One side of a swinging camera shell hangs on a stub shaft, which also turns it. Distances run outward from the head's middle. The shell's wall has an 8 mm hexagon socket from 21.5 to 24 mm and a smooth 10 mm bore to 27.5 mm, its last 1 mm flared to 10.9 mm. The fork arm begins at 28 mm; it holds a shaft O-ring, 11.5 x 1.5, from 29 to 31 mm and a 12 x 18 x 4 bearing from 31 to 35 mm, whose outer ring slides into the arm by hand. A belt pulley with an 8 mm bore sits between 36 and 42.4 mm, and a cover's inside is at 43.5 mm. Torque peaks at 0.66 N m, with about 50 N of belt pull. Water at 1 bar stands in the gap between shell and arm. Dry gas must pass through the shaft into the shell, and the shaft must come out by hand for new seals. Annual need: 200.

The steps rise outward as far as a collar, so bearing and seals go on from the inner end and the loaded shaft slides into the shell from outside. A 7.96 mm hexagon turns the shell, and an E-clip in a groove at the inner end holds the shaft. Nothing is pressed into the shell, so it comes out again by hand.

Behind the hexagon, a 9.97 mm land carries a small O-ring that seals the shell's bore. Then a taper leads the shaft's O-ring up onto an 11.8 mm track. That is smaller than the 12 mm bearing seat, so the bearing passes without scoring it. The collar, 13.5 mm across, stops the bearing at 35 mm. The 8.04 mm end is knurled for the pressed pulley. A 4 mm hole right through lets the gas pass. I turn it from 303 stainless and mill the hexagon.

The part in CadQuery (millimetres):

```python
"""Drive trunnion."""

import math
import cadquery as cq

LEAD = 0.5  # lead-in of bores and shaft ends
SLIP = 0.04
RUN = 0.03
SEAL_LEAD = 25
PRESS = 0.04
FORK_HALF = 35
CHEEK_T = 10
CHEEK_WALL = 1.5
SWING_BEARING, TRUNNION_SEAT, TRUNNION_END, TRUNNION_WAY, TRUNNION_GAS_WAY = (12, 18, 4), 10, 8, 5, 4  # 6701
TRUNNION_TRACK = 11.8
TRUNNION_SHOULDER = 11.2
SHELL_STEP = 24
TRUNNION_HEX = 8
TRUNNION_GROOVE = (1.3, 0.8)
E_CLIP = (7, 14, 0.9)
WAVE_HIGH = 0.8
SHELL_HALF = 27.5
SHELL_ROOM = (43, 44)


def section(points, leads=()):
    """Half section of a turned piece from (diameter, z) corners; those numbered in leads are chamfered."""
    corners = []
    for k, (d, z) in enumerate(points):
        here = cq.Vector(d / 2, z)
        near = [cq.Vector(e / 2, w) for e, w in (points[k - 1], points[(k + 1) % len(points)])]
        corners += [here + (p - here).normalized() * LEAD for p in near] if k in leads else [here]
    return cq.Workplane("XZ").polyline([(p.x, p.y) for p in corners]).close()


def taper(d, small):
    """Length of a seal's lead-in from small up to d."""
    return round((d - small) / 2 / math.tan(math.radians(SEAL_LEAD)), 1)


def hexagon(across):
    """Diameter over the corners of a hexagon from its width across flats."""
    return across / math.cos(math.radians(30))


TRUNNION_CLIP_AT = SHELL_ROOM[0] / 2 - E_CLIP[2]
TRUNNION_START, TRUNNION_RING_AT, TRUNNION_TIP = TRUNNION_CLIP_AT - 1.2, SHELL_STEP + 0.7, FORK_HALF + CHEEK_T - CHEEK_WALL - 0.5
TRUNNION_COLLAR, RING_MAGNET = (13.5, 1), (TRUNNION_END, 16, 3)
MAGNET_AT = FORK_HALF + WAVE_HIGH + TRUNNION_COLLAR[1]
CABLE_TRUNNION_TIP = MAGNET_AT + RING_MAGNET[2]


def trunnion_section(cable):
    """z runs out from the head's middle. It slides into the shell, where a hexagon drives it and an E-clip holds it, and comes out again by hand.
    Bearing, seals and pulley or magnet are put on first, on the bench: the bearing passes clear of the seal's track, and the seal climbs a taper.
    It is hollow, so that the camera's room shares the head's nitrogen.
    With cable True this draws the stub shaft on the shell's other side, which has a magnet in the pulley's place; this part has cable False."""
    d, (collar, collar_t), (wide, deep) = SWING_BEARING[0], TRUNNION_COLLAR, TRUNNION_GROOVE
    bore, end, tip, out = (TRUNNION_WAY, CABLE_TRUNNION_TIP, TRUNNION_END - SLIP, FORK_HALF + WAVE_HIGH) if cable else (TRUNNION_GAS_WAY, TRUNNION_TIP, TRUNNION_END + PRESS, FORK_HALF)
    pilot, corners, land, root = TRUNNION_HEX - SLIP, TRUNNION_HEX + 1.1, TRUNNION_SEAT - RUN, TRUNNION_SEAT - 2 * deep
    a, b, step, shoulder, ring_at = TRUNNION_CLIP_AT, TRUNNION_CLIP_AT + E_CLIP[2] + 0.05, SHELL_STEP + 0.1, SHELL_HALF + 0.1, out - SWING_BEARING[2]
    clip = [(pilot, a), (E_CLIP[0], a), (E_CLIP[0], b), (pilot, b), (pilot, b + 0.1), (corners, b + 0.5), (corners, step)]
    seal = [(land, step), (land, TRUNNION_RING_AT), (root, TRUNNION_RING_AT), (root, TRUNNION_RING_AT + wide), (land, TRUNNION_RING_AT + wide), (land, shoulder)]
    track = [(TRUNNION_SHOULDER, shoulder), (TRUNNION_TRACK, shoulder + taper(TRUNNION_TRACK, TRUNNION_SHOULDER)), (TRUNNION_TRACK, ring_at), (d, ring_at + 0.2)]
    return section([(bore, TRUNNION_START), (pilot, TRUNNION_START), *clip, *seal, *track, (d, out), (collar, out), (collar, out + collar_t), (tip, out + collar_t), (tip, end), (bore, end)], (1, 23))


cable = False

around_hexagon = (
    cq.Workplane("XY", origin=(0, 0, TRUNNION_START))
    .circle(TRUNNION_SEAT / 2)
    .polygon(6, hexagon(TRUNNION_HEX - SLIP))
    .extrude(SHELL_STEP + 0.1 - TRUNNION_START)
)

result = trunnion_section(cable).revolve(360, (0, 0, 0), (0, 1, 0)).cut(around_hexagon)
```
